A wall-hung electrical cabinet needs its back and two sides, 1,000 a year. Depths count from the door's front face, the rest from the cabinet's centre, in mm.

- Outside: 460 wide, 690 high, back at 280 deep. Roof and floor close the ends; their front edges are folded like those of the sides and meet them in 45-degree mitres.
- The door covers the front; its edges reach at most 22 deep. Up each side runs foam, 12 wide, centred 22 in from the edge. Its free surface lies at 7.5 and must be pressed in by 2.
- Two hinge leaves on the right, 120 high, centred 240 above and below, need two faces at right angles: one 24.8 in from the side, one 25 deep.
- A louvre plate, 234 deep x 186 high, centred 155 deep and 245 up, laps the right wall by 10 round an air outlet.
- Four 8 mm wall screws at 380 x 610 carry 32 kg.
- Indoors, with dripping water.

Back and sides are one sheet of 1.2 mm DC01, laser-cut, folded and powder-coated, so no seam runs up the rear corners.

Each front edge has three folds. It turns inward at 25 mm deep, which leaves at least 3 mm behind the door's edge, then forward, then outward as a lip 8 mm wide. The lip stands 5.5 mm behind the door's face and so presses the foam in by 2 mm. A bare 1.2 mm edge would cut into it. Water that gets past the door's edge stays in the gutter outside the seal.

The gutter's wall and floor are also the two faces that the hinge leaves need.

The right wall has a window of 214 x 166 mm, which leaves the louvre plate its 10 mm lap. The wall holes are 8.5 mm. Each carries 32 x 9.81 / 4 = 78 N, or 78 / (8 x 1.2) = 8 MPa on the hole's edge.

CAD program (OpenSCAD, mm):

```openscad
// Body wrap, as seen from the front: x to the right, y up, z toward the viewer.
// The origin is the cabinet's centre on the door's front face, so depths are negative z.

$fn = 96;

WIDTH = 460;
HEIGHT = 690;
DEPTH = 280;
BODY_T = 1.2; // sheet and inner bend radius
BODY_FRONT = 25;
GUTTER = 26; // from the outside to the opening
LIP = 8; // the lip that meets the gasket
DOOR_T = 1.5;
GASKET_T = 6;
GASKET_SQUEEZE = 2;
LIP_FRONT = DOOR_T + GASKET_T - GASKET_SQUEEZE;
WALL_HOLE = 8.5;
WALL_HOLES = [380, 610];
LOUVRE_PLATE = [234, 186]; // its size, along the depth and upright
LOUVRE_LAP = 10; // its lap on the wall
LOUVRE_AT = [155, 245]; // its depth and level
LOUVRE_R = 2;
BOTH = [-1, 1];
eps = 0.01;

function reversed(points) = [for (i = [len(points) - 1 : -1 : 0]) points[i]];

// Points on the right, led by their images on the left.
function mirrored(half) = concat([for (p = reversed(half)) [-p.x, p.y]], half);

function heading(a, b) = atan2(b.y - a.y, b.x - a.x);
function left(angle) = [-sin(angle), cos(angle)];

// One face of a bent sheet: side 1 is left of the middle line, -1 is right.
function sheet_side(t, middle, side) =
    let (
        n = len(middle) - 1,
        ways = [for (i = [0 : n - 1]) heading(middle[i], middle[i + 1])],
        r = 1.5 * t,
        steps = ceil($fn / 4)
    )
    concat(
        [middle[0] + side * t / 2 * left(ways[0])],
        [for (i = [1 : n - 1])
            let (
                turn = (ways[i] - ways[i - 1] + 540) % 360 - 180,
                s = sign(turn),
                centre = middle[i] + s * r * (left(ways[i - 1]) + left(ways[i])) / (1 + cos(turn))
            )
            for (k = [0 : steps])
                centre - (s * r - side * t / 2) * left(ways[i - 1] + turn * k / steps)],
        [middle[n] + side * t / 2 * left(ways[n - 1])]
    );

// The section of a sheet along its middle line, bent with an inner radius of one thickness.
module folded(t, middle) {
    polygon(concat(sheet_side(t, middle, -1), reversed(sheet_side(t, middle, 1))));
}

module grid(pitch) {
    for (x = BOTH, y = BOTH)
        translate([x * pitch.x / 2, y * pitch.y / 2]) children();
}

// The middle line of the front edge: in, forward and out again.
function gutter(half) =
    let (
        wall = half - BODY_T / 2,
        stand = half - GUTTER + BODY_T / 2,
        flange = -BODY_FRONT - BODY_T / 2,
        lip = -LIP_FRONT - BODY_T / 2
    )
    [[wall, flange], [stand, flange], [stand, lip], [half - GUTTER + LIP, lip]];

// The share of the front edge that belongs to the roof (1) or the floor (-1).
module mitre(side) {
    bend = 2 * BODY_T;
    steps = [[GUTTER - bend, GUTTER - bend], [bend, bend], [bend, -bend]];
    polygon(mirrored([for (s = steps) [WIDTH / 2 - s.x, side * (HEIGHT / 2 - s.y)]]));
}

module wrap() {
    back = [(WIDTH - BODY_T) / 2, BODY_T / 2 - DEPTH];
    front = BODY_FRONT + 2 * BODY_T;

    difference() {
        rotate([90, 0, 0])
            linear_extrude(HEIGHT, center = true)
                folded(BODY_T, mirrored(concat([back], gutter(WIDTH / 2))));

        for (side = BOTH)
            translate([0, 0, -front])
                linear_extrude(front) mitre(side);

        translate([0, 0, -DEPTH - eps])
            grid(WALL_HOLES)
                cylinder(d = WALL_HOLE, h = BODY_T + 2 * eps);

        // louvre opening in the right wall
        translate([WIDTH / 2 - BODY_T - eps, LOUVRE_AT[1], -LOUVRE_AT[0]])
            rotate([90, 0, 90])
                linear_extrude(BODY_T + 2 * eps)
                    offset(r = LOUVRE_R)
                        square([for (i = [1, 0]) LOUVRE_PLATE[i] - 2 * LOUVRE_LAP - 2 * LOUVRE_R], center = true);
    }
}

wrap();
```
